In a robot's shoulder, this part alone carries the swing joint's torque, 203 N m at peak, down to the upper arm. Measured from the centre of the joint's output face, it meets a 22 mm pilot, eight M5 threads on a 40 mm circle and a 4 mm dowel on the side away from the arm, then a pad 50 mm wide from 66 to 110 mm down, set 7 mm behind that face, with M6 threads at 73, 88 and 103 mm, 18 mm to each side, and 5 mm dowels at 73 and 103 mm on the middle line. Behind it turns a 98 mm barrel, 1 mm back from the face; a cover leaves about 2.5 mm in front of the face from 96 mm down and is held by two M3, 31.5 mm above the axis and 16 mm to each side; a 5 mm cable bundle must pass from front to back above the pad; yearly need 300.

One plate has to carry the torque past a turning barrel and then step back 7 mm to the pad. I mill it from 6061-T6.

The head is 80 mm across and 6 mm thick. The leg tapers to 50 mm at the middle screw row. Below the barrel it thickens inward to 13 mm through a cove of 8 mm radius, which starts 56 mm from the axis, clear of the barrel's 49.

The middle row is the section to watch. If the first row had taken nothing, 203 N m on 50 × 13 mm less two counterbored screw holes would give about 105 MPa, against a yield of 240.

The M6 heads sink until 3 mm is left under them. From 96 mm down the front drops to 2 mm, level with the heads and under the cover. One dowel hole is a slot, so two dowels do not fight. The cables pass through a 7 mm slot between 46 and 65 mm.

The model, in CadQuery:

```python
"""Shoulder drive cheek. z = 0 lies on the joint's output."""

import math
import cadquery as cq

J2_FACE, J3_FACE = 52, 143  # output faces from the shoulder centre
SNUG = 0.02
LEAD = 0.5
TUBE_HEAD = 22
HUB_CLEAR, HUBS, HUB_PCD, HUB_DOWEL = 5.5, 8, 40, 4
CARRIER_LENGTH, PAD, PAD_W, PAD_L = 77, 45, 50, 44
SCREW_CLEAR, SCREW_SINK = 6.6, 11
ACROSS, ROWS, DOWEL = 18, (7, 22, 37), 5
T, R, GRIP = 6, 40, 3
STEP = (96, 2)  # from where on, the outer face's height
TAPER = ROWS[1]  # how far down the foot the leg narrows
SLOT = (46, 65)  # for the trunk
CABLE_SLOT = 7
DOWEL_SLOT = 1
FOOT_R, FOOT_FILLET = 64, 8  # each shoulder cheek thickens to its foot in a cove round J2's axis
DOME_SCREWS = [(-16, 31.5), (16, 31.5)]

start = J3_FACE - CARRIER_LENGTH  # where the carrier's open end lies along the cheek
end, w = start + PAD_L, PAD_W / 2
sole = J2_FACE - PAD  # how far the cheek's foot stands in from the joint's output
screws = [(start + row, side * ACROSS) for row in ROWS for side in (1, -1)]
dowels = [(start + ROWS[0], 0), (start + ROWS[2], 0)]


def drill(d, z, places):
    """Rods along z, from z up through the cheek."""
    return cq.Workplane("XY", origin=(0, 0, z)).pushPoints(places).circle(d / 2).extrude(T + 1 - z)


# A round head on a leg that points to +x
knee = start + TAPER
angle = math.acos((R - w) / knee)
x, y = R * math.cos(angle), R * math.sin(angle)
outline = (
    cq.Sketch()
    .circle(R)
    .polygon([(x, -y), (knee, -w), (end, -w), (end, w), (knee, w), (x, y), (0, 0), (x, -y)])
    .clean()
    .vertices(">X")
    .fillet(5)
)

# The foot, hollowed by a drum with a rounded upper edge
drum = cq.Workplane("XY").circle(FOOT_R).extrude(-30).faces(">Z").edges().fillet(FOOT_FILLET)
foot = cq.Workplane("XY").placeSketch(outline).extrude(-sole).cut(drum)
cheek = cq.Workplane("XY").placeSketch(outline).extrude(T).union(foot)
cheek = cheek.cut(cq.Workplane("XY").box(100, 100, 30, centered=(False, True, False)).translate((STEP[0], 0, STEP[1])))

# What a link needs to sit on a joint's output: pilot, screw holes and dowel hole
pilot = (
    cq.Workplane("XZ")
    .polyline([(0, 0), (TUBE_HEAD / 2 + LEAD, 0), (TUBE_HEAD / 2, LEAD), (TUBE_HEAD / 2, T + 1), (0, T + 1)])
    .close()
    .revolve()
)
hub_screws = cq.Workplane("XY").polarArray(HUB_PCD / 2, 180 / HUBS, 360, HUBS).circle(HUB_CLEAR / 2).extrude(T + 1)
cheek = cheek.cut(pilot).cut(hub_screws).cut(drill(HUB_DOWEL + SNUG, 0, [(-HUB_PCD / 2, 0)]))

trunk_slot = (
    cq.Workplane("XY")
    .center(sum(SLOT) / 2, 0)
    .slot2D(SLOT[1] - SLOT[0], CABLE_SLOT)
    .extrude(T + sole, both=True)
)
cheek = cheek.cut(trunk_slot)

# The foot's screws and dowels; the second dowel's slot only clocks the cheek
cheek = cheek.cut(drill(SCREW_CLEAR, -sole, screws)).cut(drill(SCREW_SINK, GRIP - sole, screws))
cheek = cheek.cut(drill(DOWEL + SNUG, -sole, dowels[:1]))
dowel_slot = (
    cq.Workplane("XY")
    .center(*dowels[1])
    .slot2D(DOWEL_SLOT + DOWEL + SNUG, DOWEL + SNUG)
    .extrude(T + sole, both=True)
)
cheek = cheek.cut(dowel_slot)

cheek = cheek.cut(drill(3, 0, [(-v, u) for u, v in DOME_SCREWS]))

result = cheek
```
